Each skidder's front blade hangs on two hollow arms. We need the upright wall of such an arm, two to an arm, 600 a year.

Origin at the arm's pivot, x rearward, z up, blade raised. A boss of 150 diameter and 114 long turns on the pivot pin; the two walls must end flush with it. The blade's flat back stands at x -1,400, and the arm may meet it between z 300 and 440. Below z 313 the back curves away forward in a bend of 35 outside radius. Top and bottom plates, 10 thick, close the arm between the walls. A cross wall of the frame stands 140 behind the pivot, and the arm swings 62 degrees downward past it.

The arm carries half of a 116 kN push. The blade's cylinder adds up to 153 kN, at its valve's 240 bar relief. Its lugs stand on the top edges of these walls, close to the blade. With the blade raised, the cylinder runs from a pin 140 ahead of the pivot and 300 above it to one 1,320 ahead and 540 above. The cutting edge is 1,770 ahead. Expect stones, mud and logs.

Pushing loads the arm mostly end on, but the cylinder bends it. Its 153 kN passes 266 from the pivot, and so presses the edge down with 153 × 266 / 1,770 = 23 kN. The pivot then holds 150 kN lengthwise and 30.5 + 23 = 53.5 kN upright. In the arm's middle, 800 ahead of the pivot and 187 above it, that makes 53.5 × 0.8 - 150 × 0.187 = 15 kNm, and it is much the same from the boss to the lugs.

Two walls of 12 mm S355 are enough. Even if 58 and 153 kN both acted along the arm as well, its shallowest section, 2 × 12 × 130, would see 68 MPa from them and 222 MPa from bending. That is 290 of the steel's 355 MPa, before counting the top and bottom plates.

The wall is 130 high at the blade, from z 305 to 435, and 265 high at 330 from the pivot. The last 90 runs level, which gives the weld to the blade's back a square end. Its lowest 8 lie over the back's bend, where the gap grows to 1 and the weld fills it.

The boss passes through a 150.2 hole, so it can be welded from outside. About 25 of plate or more surrounds the hole. The rounded end reaches 100 behind the pivot with the blade raised and 105 as the arm swings down, which leaves some 35 to the frame's cross wall.

All four walls are one laser-cut part, flat and without a hand.

CAD program (CadQuery, mm):

```python
"""Push arm side."""

import cadquery as cq

WEB = 12
SLIP = 0.2
BOSS_D = 150
BLADE_BACK = -1400
ARM_TOP = [(-330, 150), (BLADE_BACK + 90, 435), (BLADE_BACK, 435)]
ARM_BOTTOM = [(BLADE_BACK, 305), (BLADE_BACK + 90, 305), (-330, -115)]

result = (
    cq.Workplane("XZ")
    .polyline([(100, -100), (100, 100), *ARM_TOP, *ARM_BOTTOM])
    .close()
    .extrude(WEB / 2, both=True)
    .edges("|Y and >X")
    .fillet(95)
    .faces("<Y")
    .workplane(origin=(0, 0, 0))
    .hole(BOSS_D + SLIP)
)
```
